- Job: carries a swivel caster beside the swing arm of a small indoor floor robot.
- Datum: the point on the floor under the swivel axis.
- Caster: its 60 x 60 mm plate bolts up against a face 100 mm above the floor. Four M6 screws from below, on a 46 mm square about the axis.
- Arm: an upright face 92 mm outboard of the axis, its top edge 98 mm up. Three M6 screws come through it at 73 mm height, 22 mm apart. Two 6 mm dowels at 86 mm height, 22 mm fore and aft of the axis, must be held firmly on this side.
- Room: fork and wheel sweep a 66 mm radius under the caster plate. Nothing may stand higher than 112 mm.
- Load: 550 N upward at the wheel, which trails 27 mm in any direction.
- Dry indoor use; 200 a year.

The two mating faces stand at right angles, so one bend in a laser-cut strip joins them without a weld. The worst moment comes with the wheel swung inboard: 550 N x (89 + 27) mm = 64 N m at the upright leg. A strip 64 mm wide and 6 mm thick has a section modulus of 384 mm³, which gives 166 MPa against S235's yield of 235 MPa.

The 64 mm width also covers the caster's plate. At 6 mm the sheet takes M6 threads directly, so all seven screws need no nuts. The two dowel holes are drilled and reamed for a press fit after bending, since their edges lie only 5 mm from the bend, which would pull them oval. The bend has a 6 mm inner radius, equal to the thickness, so that the steel does not crack. The leg ends 63 mm above the floor, 10 mm below its screws. Zinc plating protects it.

The model, in OpenSCAD:

```openscad
// Outrigger. Carries a front caster on the swing arm; its origin lies on the floor under the swivel.

$fn = 96;
eps = 0.01;

BOW_CASTER = [-165, 120];
CASTER_H = 100;
CASTER_PITCH = 46;
HAT_T = 6;
ARM_Y = 212;  // the arm's upright face, measured out from the robot's middle
OUTRIGGER_W = 64;
OUTRIGGER_Z0 = 63;
OUTRIGGER_PITCH = 22;
OUTRIGGER_SCREW_Z = 73;
OUTRIGGER_DOWEL_Z = 86;
DOWEL_D = 6;

OUTRIGGER_BOLTS = [for (k = [-1, 0, 1]) [k * OUTRIGGER_PITCH, OUTRIGGER_SCREW_Z]];
OUTRIGGER_DOWELS = [for (k = [-1, 1]) [k * OUTRIGGER_PITCH, OUTRIGGER_DOWEL_Z]];
OUTRIGGER_REACH = ARM_Y - BOW_CASTER[1];

function arc(centre, r, a0, a1, steps = $fn / 4) =
    [for (i = [0:steps]) let (a = a0 + (a1 - a0) * i / steps) centre + r * [cos(a), sin(a)]];

// Side profile in (y, z): a flat top, bent down into an upright flange.
module outrigger_profile(thickness, radius) {
    top = CASTER_H + thickness;
    bend = [OUTRIGGER_REACH - thickness - radius, CASTER_H - radius];
    polygon(concat(
        [[-OUTRIGGER_W / 2, top]],
        arc(bend, radius + thickness, 90, 0),
        [[OUTRIGGER_REACH, OUTRIGGER_Z0], [OUTRIGGER_REACH - thickness, OUTRIGGER_Z0]],
        arc(bend, radius, 0, 90),
        [[-OUTRIGGER_W / 2, CASTER_H]]
    ));
}

module upright_holes(d, places) {
    for (p = places)
        translate([p[0], OUTRIGGER_REACH + eps, p[1]])
            rotate([90, 0, 0])
                cylinder(d = d, h = HAT_T + 2 * eps);
}

module outrigger() {
    difference() {
        rotate([90, 0, 90])
            linear_extrude(OUTRIGGER_W, center = true)
                outrigger_profile(HAT_T, HAT_T);

        // caster bolts
        for (sx = [-1, 1], sy = [-1, 1])
            translate([sx * CASTER_PITCH / 2, sy * CASTER_PITCH / 2, CASTER_H - eps])
                cylinder(d = 6, h = HAT_T + 2 * eps);

        upright_holes(6, OUTRIGGER_BOLTS);
        upright_holes(DOWEL_D, OUTRIGGER_DOWELS);
    }
}

outrigger();
```
